- Compound gear in a servo's train, free on a fixed 1.5 mm pin that stands on a tower.
- Datum: the pin's axis, z 0 at the top of the driving gear's wheel. All in mm.
- Tower: 6.8 across up to z 2.4, then 3.6 across up to z 4.7, where this gear stands. The housing's boss above is at z 10.6.
- Driver: 10-tooth pinion, module 0.3, shift +0.4, axis 9.0 away, z 0 to 2.2.
- Driven: 36-tooth wheel, module 0.4, shift −0.4, axis 9.0 away on the same side, z 7.0 to 10.3. Below it, from z 2.2 to 7.0, is a pinion 8.0 across on the same axis.
- 0.041 N m at stall, 670 rpm, greased, damp air.
- 200,000 a year.

The driven wheel lies above the tower and the driving pinion beside its foot, so the gear becomes a bell: a 50-tooth wheel at the bottom, a hollow drum over the tower, and a 9-tooth pinion on top.

The drum's radius is caught between two neighbours. The tower takes 3.4 mm and the pinion alongside comes within 5.0 mm of the axis. A 4.7 mm drum with a 0.9 mm wall clears both by at least 0.3 mm.

A bell on a short bore would wobble. A hub inside the drum carries the bore down to the tower's top, 5.6 mm in all. With 0.04 mm of play the wheel's edge then moves by less than 0.1 mm up or down.

It is moulded in acetal, which keeps its size and strength in damp air. The gates sit in wells 0.5 mm deep under the wheel, clear of the gear below.

The part in CadQuery (millimetres):

```python
"""Second gear. Here z 0 is the underside of its wheel, 0.4 above the brief's z 0."""

import math
import cadquery as cq


class Stage:
    def __init__(self, module, pinion, wheel, shift, addendum, thinning, backlash, face):
        self.module, self.pinion, self.wheel, self.shift = module, pinion, wheel, shift
        self.addendum, self.thinning, self.backlash, self.face = addendum, thinning, backlash, face


DRAFT = 0.6
ROOT_R = 0.3  # inside corners of the mouldings
SMALL_LEAD_IN = 0.2
PIN_PLAY = 0.04
STAGE_1 = Stage(0.3, 9, 51, 0.4, 1.0, 0.0, 0.15, 1.0)  # no finer than the finest hob
STAGE_2 = Stage(0.3, 10, 50, 0.4, 1.0, 0.0, 0.15, 1.4)
STAGE_3 = Stage(0.4, 9, 36, 0.4, 0.8, 0.13, 0.05, 3.3)
STAGE_4 = Stage(0.6, 11, 27, 0.35, 0.8, 0.15, 0.03, 4.4)
PRESSURE_ANGLE = 20
TIP_ROOM, ROOT_ROUND = 0.25, 0.55  # in modules
FACE_1, FACE_2, FACE_3, FACE_4 = (stage.face for stage in (STAGE_1, STAGE_2, STAGE_3, STAGE_4))
DECK_TOP = 21.6
END_PLAY, WHEEL_GAP = 0.3, 0.4  # of each stack of gears, and between wheels that overlap
GEAR_1_Z = DECK_TOP + END_PLAY
GEAR_2_Z = GEAR_1_Z + FACE_1 + WHEEL_GAP
GEAR_3_Z = GEAR_2_Z + FACE_2 + WHEEL_GAP
GEARS_TOP = GEAR_3_Z + FACE_4 + WHEEL_GAP + FACE_3
GEAR_2_H = GEARS_TOP - GEAR_2_Z
DRUM_R, DRUM_WALL, DRUM_ROOF = 4.7, 0.9, 1.2  # gear 2
DRUM_H = GEAR_2_H - FACE_3 - WHEEL_GAP
PIN_D = 1.5
PIN_BOSS_R = 1.8
GEAR_BORE = PIN_D + PIN_PLAY
GATES, WELL_D, WELL_FLOOR_D = 3, 1.8, 1.4  # wells under gears 1 and 2 keep the stubs of their pin gates out of the running gaps
GEAR_2_GATE_R = 5.3
GEAR_2_WELL = 0.5
TOWER_TOP = 27.6
DRUM_HUB_Z = TOWER_TOP - GEAR_2_Z  # gear 2's hub stands on it


def polar(r, angle):
    return r * math.cos(angle), r * math.sin(angle)


def level(z):
    return cq.Workplane("XY", origin=(0, 0, z))


def teeth(z, module, count, shift, addendum, dedendum, thinning, first):
    """An involute spur gear's outline with fully rounded roots; one tooth points toward the angle first."""
    alpha = math.radians(PRESSURE_ANGLE)
    pitch_r = module * count / 2
    base_r, tip_r, root_r = pitch_r * math.cos(alpha), pitch_r + module * (addendum + shift), pitch_r - module * (dedendum - shift)
    at_base = (math.pi / 2 + 2 * shift * math.tan(alpha) - thinning) / count + math.tan(alpha) - alpha
    rolls = [math.sqrt(max(r * r / base_r**2 - 1, 0)) for r in (root_r + ROOT_ROUND * module, tip_r)]
    flank = [(base_r * math.hypot(1, t), at_base - t + math.atan(t)) for t in (rolls[0] + (rolls[1] - rolls[0]) * k for k in (0, 0.4, 0.7, 1))]
    step = 2 * math.pi / count
    outline = level(z).moveTo(*polar(flank[0][0], math.radians(first) - flank[0][1]))
    for k in range(count):
        mid = math.radians(first) + k * step
        rise, fall = [polar(r, mid - a) for r, a in flank], [polar(r, mid + a) for r, a in flank[::-1]]
        outline = (
            outline.spline(rise[1:], includeCurrent=True)
            .threePointArc(polar(tip_r, mid), fall[0])
            .spline(fall[1:], includeCurrent=True)
            .threePointArc(polar(root_r, mid + step / 2), polar(flank[0][0], mid + step - flank[0][1]))
        )
    return outline.close()


def pinion(z, stage, toward):
    """A stage's pinion, with a tooth toward its wheel."""
    return teeth(z, stage.module, stage.pinion, stage.shift, stage.addendum, 1 + TIP_ROOM, stage.thinning, toward)


def wheel(z, stage, toward):
    """A stage's wheel, with a gap toward its pinion."""
    return teeth(z, stage.module, stage.wheel, -stage.shift, 1, stage.addendum + TIP_ROOM, stage.backlash - stage.thinning, toward + 180 / stage.wheel)


def under_mouth(d, size):
    """The lead-in of a hole that is entered from below."""
    return cq.Solid.makeCone(d / 2 + size, d / 2, size)


# the wheel and its drum, rounded at the drum's foot and top
gear = wheel(0, STAGE_2, 0).extrude(FACE_2)
gear = gear.union(level(FACE_2).circle(DRUM_R).extrude(DRUM_H - FACE_2, taper=1))
gear = gear.edges("%CIRCLE").filter(lambda e: DRUM_R - 0.2 < e.radius() < DRUM_R + 0.001).fillet(ROOT_R)
gear = gear.union(pinion(DRUM_H, STAGE_3, 0).extrude(GEAR_2_H - DRUM_H))

pocket = level(0).circle(DRUM_R - DRUM_WALL).extrude(DRUM_H - DRUM_ROOF, taper=DRAFT).faces(">Z").edges().fillet(ROOT_R)
gear = gear.cut(pocket)

# the hub carries the bore on down inside the drum
gear = gear.union(level(DRUM_HUB_Z).circle(PIN_BOSS_R).extrude(DRUM_H - DRUM_ROOF - DRUM_HUB_Z))
gear = (
    gear.edges("%CIRCLE")
    .filter(lambda e: abs(e.radius() - PIN_BOSS_R) < 0.001)
    .sort(lambda e: e.Center().z)[-1]
    .fillet(ROOT_R)
)
gear = gear.faces(">Z").workplane(origin=(0, 0, 0)).hole(GEAR_BORE)
gear = gear.cut(cq.Workplane(obj=under_mouth(GEAR_BORE, SMALL_LEAD_IN)).translate((0, 0, DRUM_HUB_Z)))

well = cq.Workplane(obj=cq.Solid.makeCone(WELL_D / 2, WELL_FLOOR_D / 2, GEAR_2_WELL)).faces(">Z").edges().fillet(ROOT_R)
gear = gear.cut(level(0).polarArray(GEAR_2_GATE_R, 0, 360, GATES).eachpoint(lambda loc: well.val().moved(loc)))

result = gear
```
